- The point that a compass dial hangs and turns on, in thin oil.
- Datum: the capsule's inner floor, on the dial's axis. The tip must stand 6.55 mm above it.
- Carried by a plastic post on that floor, 2.4 mm high, Ø4 at its foot and Ø3.4 at its top.
- The dial's hub rests on the tip in a brass seat of 0.3 mm radius, which opens as a 90° cone into a Ø2.5 bore. The bore's mouth is 3.55 below the tip.
- The dial tilts 10° each way and must touch nothing but the tip.
- It weighs about 0.01 N in oil. Its magnet is weak, so friction must be as low as possible.
- Upside down, the dial lifts by up to 0.75 mm and drops back.
- 200,000 a year.

Friction on a point grows with the radius it rubs at, so the tip is a 0.1 mm radius, smaller than the seat's 0.3, and the two meet in a spot. That calls for a hard, polished tip that does not rust: 420 stainless, headed, hardened, then ground and polished.

Tilt sets the rest of the shape. The seat's cone is 45° a side; less 10° of tilt, that leaves 35°, so the point is 30° a side. Below it the pin tapers out to Ø1.2, 2 mm under the tip. At 10° the hub's mouth shifts 3.55 × sin 10° = 0.62 mm, which leaves 0.61 of its bore on the near side against the shank's 0.6. A thicker shank would rub.

A head Ø1.8 × 0.4 at the foot locks the pin in the post, which is moulded round it. The 420 is magnetic, but a round pin on the axis favours no heading unless it is itself magnetised crosswise.

CAD program (CadQuery, mm):

```python
"""Pivot, point up on the z axis. The capsule's inner floor is at z = 10.6, not at the origin."""

from math import cos, radians, sin, tan
import cadquery as cq

FLOOR_Z = 10.6
PIVOT_D, PIVOT_HEAD_D, PIVOT_HEAD_H, PIVOT_Z0, PIVOT_Z1 = 1.2, 1.8, 0.4, FLOOR_Z, 17.15
POINT_L, POINT_R, POINT_ANGLE, CONE_R = 2, 0.1, 30, 0.3
CONE_Z = PIVOT_Z1 - POINT_R + POINT_R / sin(radians(POINT_ANGLE)) - CONE_R / tan(radians(POINT_ANGLE))
PIVOT_SHANK = [(0, PIVOT_Z0), (PIVOT_HEAD_D / 2, PIVOT_Z0), (PIVOT_HEAD_D / 2, PIVOT_Z0 + PIVOT_HEAD_H), (PIVOT_D / 2, PIVOT_Z0 + PIVOT_HEAD_H),
               (PIVOT_D / 2, PIVOT_Z1 - POINT_L), (CONE_R, CONE_Z)]


def tip(angle):
    """Point on the rounded tip, at an angle in degrees above the horizontal."""
    return (POINT_R * cos(radians(angle)), PIVOT_Z1 - POINT_R + POINT_R * sin(radians(angle)))


pivot = (
    cq.Workplane("XZ")
    .polyline(PIVOT_SHANK + [tip(POINT_ANGLE)])
    .threePointArc(tip((POINT_ANGLE + 90) / 2), (0, PIVOT_Z1))
    .close()
    .revolve(360, (0, 0), (0, 1))
)

result = pivot
```
